Knocks must not change the volume set on a pipette, yet the setting has to turn freely when unlocked. This part grips the volume screw when a lever is turned. Heights are from the floor it stands on.
- Volume screw: 8 mm across with a fine straight knurl. It turns, and moves 8.8 mm up and down, through the part.
- Floor: in a 13.6 mm recess, with an 8.4 mm hole and four notches in a cross, 2 mm wide, 1.5 mm deep, reaching 6.4 mm from the axis.
- Lock screw: comes from above with a greased inner cone, 30° to the axis. Locked, its radius is 5.45 mm at height 5.4, and its lower end is at 4.5. Unlocking lifts it 0.25 mm.
- Hold at least 200 N mm without turning in the floor.
- A user leaning on the lever can thrust the cone down with about 490 N.
- 4 to 40 °C; 50,000 a year.

Four jaws stand on a common base, and the cone bends them inward. Its 0.25 mm of travel closes them by 0.25 × tan 30° = 0.14 mm a side. They are moulded 0.12 mm open, so unlocked they spring clear of the screw by 0.1 mm, and locked they press into the knurl.

Acetal springs back time after time, which this needs, and slides well on the greased cone.

The jaws touch the screw only over their top 2 mm. Below that the bore widens to 9 mm at the base, so the screw can't rub there. The slits between the jaws are 1.1 mm wide at the bottom.

Four wedges under the base drop into the floor's notches. They are 2.08 mm wide at the root against 2 mm, so the cone's thrust seats them without play and the grip can't turn.

At their weakest section the jaws have about 32 mm², so 490 N gives 490/32 = 15 MPa, which is safe in acetal.

The part in CadQuery (millimetres):

```python
"""Collet, drawn locked, its jaws squeezed between cone and volume screw. The mould is cut for the open jaws: spread = 0.12."""

import math
import cadquery as cq

DRAFT = 0.01  # mm a mm, on long moulded faces
SHUT_OFF = 0.06  # mm a mm, where the halves of a mould shut on each other along the pull
LEAD_D = 8
COLLET_L = 7
COLLET_BASE = 1.2
COLLET_BORE = 9
JAW_L = 1.6
JAW_R = 5.45
JAW_CONE = 30
JAW_PRESS = 0.015
WEDGE_W = 2
WEDGE_R = 6.2
LOCK_FLOOR = 1.5


def spin(*points):
    """Revolves a profile of (radius, height) points about an upright axis."""
    return cq.Workplane("XZ").polyline(points).close().revolve(360, (0, 0, 0), (0, 1, 0))


def collet_bore(spread):
    """The bore up to the jaws, as (radius, height); it tapers along the slits."""
    r, throat = COLLET_BORE / 2, COLLET_L - JAW_L - 1
    return [(r + DRAFT * (LOCK_FLOOR + COLLET_BASE), -LOCK_FLOOR), (r, COLLET_BASE), (r - SHUT_OFF * (throat - COLLET_BASE), throat), (LEAD_D / 2 - 0.02 + spread, throat + 0.6)]


spread = 0

bore, r, jaw, base = collet_bore(spread), JAW_R + JAW_PRESS + spread, COLLET_L - JAW_L, COLLET_BASE
root, tip = WEDGE_W / 2 + 0.04, WEDGE_W / 2 - 0.1

part = cq.Workplane("XY").circle(6.7).extrude(base)
part = part.union(spin((0, base), (JAW_R + 0.2, base), (r, jaw), (r - JAW_L * math.tan(math.radians(JAW_CONE)), COLLET_L), (0, COLLET_L)))

for plane in ("XZ", "YZ"):  # slits, and wedges that the cone's thrust seats in the retainer without play
    slit = (
        cq.Workplane(plane)
        .polyline([(-0.55, base), (0.55, base), (0.65, COLLET_L), (-0.65, COLLET_L)])
        .close()
        .extrude(7, both=True)
    )
    wedge = (
        cq.Workplane(plane)
        .polyline([(-tip, 0.2 - LOCK_FLOOR), (tip, 0.2 - LOCK_FLOOR), (root, 0), (-root, 0)])
        .close()
        .extrude(WEDGE_R, both=True)
    )
    part = part.cut(slit).union(wedge)

part = part.cut(spin((0, -LOCK_FLOOR), *bore, (bore[-1][0], COLLET_L), (0, COLLET_L)))

result = part
```
